This cover closes the drive box on a robot's elbow. Origin on the elbow axis; x to the rear, y to the far side, z up.

- Sits on a deck at z = 91 and against an upright face at x = −89, with 2 mm of foam in both joints.
- Deck threads M5 at (−27, −53), (47, −36), (47, 44) and (−77, 97), each with a steel ring 2 mm high.
- Inside: a motor 60 mm square about y = 49, z = 125, from x = −86 to 9; leads up to z = 170.
- Leads enter through the far wall from a tower on the deck whose face is at y = 90, with 2 mm of foam there too: opening x 4 to 41, z 116 to 156, and solid from there down to the deck. The cover must lift off with them in place.
- M20 air fitting on the near side at x = −55, z = 125.
- On top, four M5 threads at x = −76 and −51, y = −28.5 and 51.5, for a 0.5 kg valve block.
- IP65; 1,500 a year.

The box needs thick spots for threads and screws on thin walls. Sand-cast A356 gives both without a costly die, and it is light where the arm has to carry it. Walls are 4 mm, and the sides lean in by 1.2° for the mould.

The notch in the far wall is open to the foot, so the cover rises past the leads. A land 8 mm wide round it is milled flat for a seal.

Three screws stand in columns cast against the walls. Their heads sit at z = 128, reached from above, and press on the steel rings, so the foam is squeezed to 2 mm and no more. The fourth thread lies outside the box, so it gets a lug of its own, 14 mm high.

The roof is at z = 180, with two pads milled at 184. A 4 mm roof is too thin for an M5 thread, so it is thickened inside to 13 mm below the pads, and the holes stay blind. The air fitting has a boss, milled level with the foot of the near wall. A boss that ended above the foot would be cast 2 mm proud of the wall below it, and the pattern, drawn out foot first, would tear the sand there. So this one runs down to the foot, 40 mm wide at its top and slightly wider below, and is milled over that whole height.

The model, in CadQuery:

```python
"""Elbow cover."""

import math
import cadquery as cq

DRILL_POINT = 140
LIGHT_STOCK = 2
FOAM_GAP = 2

ELBOW_OFFSET = 125
BULKHEAD = -89
DECK = 91
BOX_NEAR, BOX_FAR, BOX_ROOF, BOX_BACK, BOX_ROUND, BOX_WALL = -65, 88, 180, 64, 16, 4
DRAFT = 1.2
HOOD_TAPS = [(-27, -53), (47, -36), (47, 44)]
EAR_TAP, EAR_HALF, EAR_HIGH = (-77, 97), 9, 14  # the cover's fourth screw, at the far front
HOOD_FOOT, HOOD_SEAT = DECK + FOAM_GAP, 128
BOLT_HOLE, BOLT_WELL = 5.5, 9.5
PAD_XS, PAD_SIZE, PAD_TOP = (-76, -51), (13, 100), 184  # accessory pads
PAD_MID = (BOX_NEAR + BOX_FAR) / 2
PAD_TAP, PAD_TAP_DEPTH, PAD_PILOT, PAD_PILOT_DEPTH = 5, 7.5, 4.2, 9.1
AIR_OUT_X, AIR_OUT_TAP, AIR_OUT_DEPTH = -55, 20, 12
TOWER_ROOM, NOTCH_ROUND, NOTCH_LAND = (4, 41, 116, 156), 8, 8  # x and z from and to; the cover's wall has the same notch, open to its foot, with a milled land round it


def block(x0, x1, y0, y1, z0, z1):
    return cq.Workplane(origin=(x0, y0, z0)).box(x1 - x0, y1 - y0, z1 - z0, centered=False)


def drafted(x0, x1, y0, y1, radius, levels):
    """An oblong lofted straight through (level, inset) pairs."""
    sections = []
    for z, by in levels:
        section = cq.Sketch().rect(x1 - x0 - 2 * by, y1 - y0 - 2 * by)
        if radius:
            section = section.vertices().fillet(radius - by)
        sections.append(section.moved(cq.Location(cq.Vector((x0 + x1) / 2, (y0 + y1) / 2, z))))
    return cq.Workplane("XY").placeSketch(*sections).loft(ruled=True)


def hood(wall, front, foot):
    """The elbow cover's form, or with a wall the room under it."""
    side = (
        cq.Workplane("XZ", origin=(0, BOX_FAR + 5, 0))
        .polyline([
            (front - wall, foot - wall),
            (BOX_BACK, foot - wall),
            (BOX_BACK - 2, 125),
            (BOX_BACK - 22, BOX_ROOF),
            (front - wall, BOX_ROOF),
        ])
        .close()
    )
    if wall:
        side = side.offset2D(-wall)
    body = side.extrude(BOX_FAR - BOX_NEAR + 10)
    for x, z, radius in ((BOX_BACK - 22, BOX_ROOF, 2 * BOX_ROUND), (BOX_BACK - 2, 125, 80)):
        corner = cq.selectors.NearestToPointSelector((x, PAD_MID, z))
        body = body.edges("|Y").edges(corner).fillet(radius - wall)

    # the near and far walls lean inward from the foot
    low, high = 80, BOX_ROOF + 10
    lean = math.tan(math.radians(DRAFT))
    near, far = BOX_NEAR + wall, BOX_FAR - wall
    ends = (
        cq.Workplane("YZ", origin=(-110, 0, 0))
        .polyline([
            (near + (low - HOOD_FOOT) * lean, low),
            (far - (low - HOOD_FOOT) * lean, low),
            (far - (high - HOOD_FOOT) * lean, high),
            (near + (high - HOOD_FOOT) * lean, high),
        ])
        .close()
        .extrude(200)
    )
    return (
        body.intersect(ends)
        .faces("<Y or >Y")
        .edges()
        .filter(lambda e: e.Center().x > front + 1 and e.Center().z > foot + 1)
        .fillet(BOX_ROUND - wall)
    )


def notch(foot, y0, y1, by=0):
    """The opening in the cover's far wall, or the land round it."""
    x0, x1, _, top = TOWER_ROOM
    return block(x0 - by, x1 + by, y0, y1, foot, top + by).edges("|Y").edges(">Z").fillet(NOTCH_ROUND + by)


front, foot = BULKHEAD + FOAM_GAP - LIGHT_STOCK, HOOD_FOOT - LIGHT_STOCK

# the casting's core
room = hood(BOX_WALL, front - 5, foot - 5)
for x, y in HOOD_TAPS:  # columns for the screws, tied to the wall
    levels = [(foot - 6, 0), (BOX_ROOF, -1.8)]
    if x < 0:
        r = 7.5
        column = drafted(x - r, x + r, y - 30, y + r, r - 0.1, levels)
    else:
        r = 10
        column = drafted(x - r, x + 30, y - r, y + r, r - 0.1, levels)
    room = room.cut(column)
room = room.cut(
    drafted(PAD_XS[0] - 7, PAD_XS[1] + 7, PAD_MID - 48, PAD_MID + 48, 6, [(BOX_ROOF - 9, 0), (BOX_ROOF, -3)])
)
room = room.union(notch(foot - 5, BOX_FAR + LIGHT_STOCK - 23, BOX_FAR + LIGHT_STOCK + 1))

# the casting's outside
part = hood(0, front, foot)
for x, y in HOOD_TAPS[1:]:  # scallops over the rear screws
    part = part.cut(
        drafted(x - 6, x + 30, y - 6, y + 6, 5.9, [(HOOD_SEAT + LIGHT_STOCK, 0), (BOX_ROOF + 2, -1.2)])
    )
for x in PAD_XS:
    part = part.union(
        drafted(
            x - PAD_SIZE[0] / 2, x + PAD_SIZE[0] / 2, PAD_MID - PAD_SIZE[1] / 2, PAD_MID + PAD_SIZE[1] / 2, 5,
            [(BOX_ROOF - 1, -2), (PAD_TOP + LIGHT_STOCK, 0.5)],
        )
    )
# the air outlet's boss runs down to the foot, so that the pattern draws
part = part.union(
    drafted(
        AIR_OUT_X - 20, AIR_OUT_X + 20, BOX_NEAR - LIGHT_STOCK, BOX_NEAR + 3, 0,
        [(foot, -1.2), (ELBOW_OFFSET + 20, 0)],
    )
)
part = part.union(notch(foot, BOX_FAR + LIGHT_STOCK - 18, BOX_FAR + LIGHT_STOCK, NOTCH_LAND))  # land for the tower's gasket
part = part.union(
    drafted(
        EAR_TAP[0] - EAR_HALF, EAR_TAP[0] + EAR_HALF, 70, EAR_TAP[1] + EAR_HALF, EAR_HALF - 1,
        [(foot, 0), (HOOD_FOOT + EAR_HIGH + 1, 0.5)],
    )
)

part = part.cut(room)

# machined faces
part = (
    part.cut(block(-100, 80, -80, 110, 80, HOOD_FOOT))
    .cut(block(-100, BULKHEAD + FOAM_GAP, -80, 100, 80, 200))
    .cut(block(-100, 80, -80, 100, PAD_TOP, 200))
    .cut(block(-100, 80, -80, BOX_NEAR, 80, 150))
    .cut(block(-20, 80, BOX_FAR, 100, 80, 170))
)

# screw holes, with wells down to the seats and a spot face on the ear
bolts = (
    cq.Workplane("XY", origin=(0, 0, HOOD_FOOT))
    .pushPoints(HOOD_TAPS + [EAR_TAP])
    .circle(BOLT_HOLE / 2)
    .extrude(HOOD_SEAT - HOOD_FOOT + 2)
)
wells = (
    cq.Workplane("XY", origin=(0, 0, HOOD_SEAT))
    .pushPoints(HOOD_TAPS)
    .circle(BOLT_WELL / 2)
    .extrude(BOX_ROOF - HOOD_SEAT)
)
ear_spot = cq.Workplane("XY", origin=(*EAR_TAP, HOOD_FOOT + EAR_HIGH)).circle(BOLT_WELL / 2).extrude(4)
part = part.cut(bolts).cut(wells).cut(ear_spot)

# tapped holes in the accessory pads
pad_tap = (
    cq.Workplane("XZ")
    .polyline([
        (0, 0),
        (PAD_TAP / 2, 0),
        (PAD_TAP / 2, -PAD_TAP_DEPTH),
        (PAD_PILOT / 2, -PAD_TAP_DEPTH),
        (PAD_PILOT / 2, -PAD_PILOT_DEPTH),
        (0, -PAD_PILOT_DEPTH - PAD_PILOT / 2 / math.tan(math.radians(DRILL_POINT / 2))),
    ])
    .close()
    .revolve(360, (0, 0, 0), (0, 1, 0))
)
for x in PAD_XS:
    for s in (-1, 1):
        part = part.cut(pad_tap.translate((x, PAD_MID + s * 40, PAD_TOP)))

# air outlet, through the near wall
air_out = (
    cq.Workplane("XZ", origin=(AIR_OUT_X, BOX_NEAR, ELBOW_OFFSET))
    .circle(AIR_OUT_TAP / 2)
    .extrude(-AIR_OUT_DEPTH)
)
part = part.cut(air_out)

result = part
```
